Locate a 12 V battery, 151 x 98 x 95 mm and 3.8 kg, on the flat deck of an indoor robot, five of which are built a year. The deck has M4 threads at the corners of a rectangle 172 mm along the battery and 40 mm across it, centred under it. Two M5 nuts, 8.7 mm in diameter, also stand on the deck under the battery, 37 mm to either side of its middle and both 19 mm off its centre line, toward the same long side; the ends of their screws reach 3 mm above the deck. A strap 25 mm wide and 1.5 mm thick goes over the battery's middle and down close against both long sides, through slots in the deck centred 51 mm from the battery's centre line. The strap holds the battery down; this part stops it from sliding, with up to 37 N sideways if the robot is laid on its side. Neighbouring boards and brackets leave 200 x 114 mm. The battery can be raised by only 10 mm before it has to slide out sideways.

With the strap taking the upward pull, a shallow tray is enough. PETG, printed on its floor, needs no tool and no supports.

The pocket is 152 x 99 mm, 0.5 mm of play on each side. Its 3 mm walls stand 8 mm above the 5 mm floor, so a battery raised by 10 mm clears them and slides out. A 1 mm chamfer inside the rim guides it back in.

The deck's threads lie beyond the battery's ends. Ears 4 mm thick reach out to them, 186 mm overall, and the screws go in before the battery.

The strap runs where the long walls would stand, so each wall is open for 27 mm at its middle, right through the floor. Two windows of 48 x 62 mm in the floor clear the deck's two nuts, and save print time; the battery rests on the frame around them, 2 mm above the screws' ends.

The part in build123d (millimetres):

```python
"""Cradle."""

from build123d import *

CLEAR = {2.5: 2.8, 3: 3.4, 4: 4.5, 5: 5.5, 6: 6.6}
BATTERY = (151, 98, 95)
CRADLE_WALL, CRADLE_FLOOR, CRADLE_H, CRADLE_PLAY, CRADLE_EAR, CRADLE_EAR_T = 3, 5, 13, 0.5, 14, 4
CRADLE_HOLES = [(x, y) for x in (-86, 86) for y in (-20, 20)]
STRAP_W = 25
CUT = Mode.SUBTRACT

length, width = BATTERY[0] + 2 * CRADLE_PLAY, BATTERY[1] + 2 * CRADLE_PLAY
with BuildPart() as cradle:
    with BuildSketch():
        RectangleRounded(length + 2 * CRADLE_WALL, width + 2 * CRADLE_WALL, 5)
    extrude(amount=CRADLE_H)
    with BuildSketch():
        RectangleRounded(2 * CRADLE_HOLES[-1][0] + CRADLE_EAR, 2 * CRADLE_HOLES[-1][1] + CRADLE_EAR, 6)
        with Locations(*CRADLE_HOLES):
            Circle(CLEAR[4] / 2, mode=CUT)
    extrude(amount=CRADLE_EAR_T)
    with BuildSketch(Plane.XY.offset(CRADLE_FLOOR)):
        RectangleRounded(length, width, 2)
    extrude(amount=CRADLE_H, mode=CUT)
    chamfer(cradle.faces().sort_by(Axis.Z)[-1].inner_wires()[0].edges(), 1)
    with BuildSketch():
        with Locations(*[(0, side * (BATTERY[1] / 2 + 5)) for side in (-1, 1)]):
            Rectangle(STRAP_W + 2, 10)  # for the strap
        with GridLocations(70, 0, 2, 1):
            RectangleRounded(48, 62, 8)
    extrude(amount=CRADLE_H, mode=CUT)

result = cradle.part
```
